A replaceable pH electrode plugs into its meter through two pins, 6 mm apart. They carry a signal of a few hundred millivolts at picoamps, so the contact surface must stay clean for years. Heights are in mm from the top of the plastic header that is moulded round them.

- Header: 2 thick. Epoxy is poured beneath it later. A glass stem begins 5.5 below the header's top and must not be touched.
- Socket: a flat spring fork with its mouth at 1.4 and a gap of 1.25 between the jaws. The pin must enter it by 3 and open it by 0.25.
- Silver wire: 0.4 across, parallel to the pin with its axis 1.7 away, ending at 0.9. It must be joined to the pin.
- Unplugging takes 7.5 N for the pair; plugging in pushes the pin towards the header.
- 60,000 a year, two to each electrode.

The fork sets the diameter: 1.25 + 0.25 = 1.5 mm. Its mouth is at 1.4 mm and needs 3 mm of pin, so the tip stands 4.4 mm above the header. The tip tapers to 1.0 mm, less than the jaw gap, so it enters before it starts to spread the jaws.

A collar, 3 mm across and 0.9 mm thick, rests on the header. It takes the push of plugging in, and its edge just touches the silver wire, 1.7 − 0.2 = 1.5 mm from the pin's axis, where the two are soldered.

Cold heading suits 60,000 small brass pins, as it wastes hardly any metal. The collar uses about 2.4 diameters of wire, which one blow can gather.

Below the collar the shank runs 3 mm: 2 mm in the header and 1 mm in the epoxy. Both grip it against the 7.5 / 2 = 3.8 N of unplugging. Gold over nickel keeps an oxide film off the contact, which so weak a signal could not break through.

The model, in CadQuery:

```python
"""Contact pin, tip up. Heights count from the collar's top, 0.9 above the header's top."""

import cadquery as cq

PIN_D = 1.5
PIN_L = 3.5
PIN_TAIL = 3.9
PIN_COLLAR_D = 3
PIN_COLLAR_T = 0.9


def turned(*profile):
    """A solid of revolution through points (r, z)."""
    return cq.Workplane("XZ").polyline(profile).close().revolve(360, (0, 0), (0, 1))


PIN_PROFILE = [(0, -PIN_TAIL), (PIN_D / 2, -PIN_TAIL), (PIN_D / 2, -PIN_COLLAR_T), (PIN_COLLAR_D / 2 - 0.1, -PIN_COLLAR_T),
               (PIN_COLLAR_D / 2, 0.1 - PIN_COLLAR_T), (PIN_COLLAR_D / 2, -0.1), (PIN_COLLAR_D / 2 - 0.1, 0), (PIN_D / 2, 0),
               (PIN_D / 2, PIN_L - 0.5), (PIN_D / 2 - 0.25, PIN_L), (0, PIN_L)]

result = turned(*PIN_PROFILE)
```
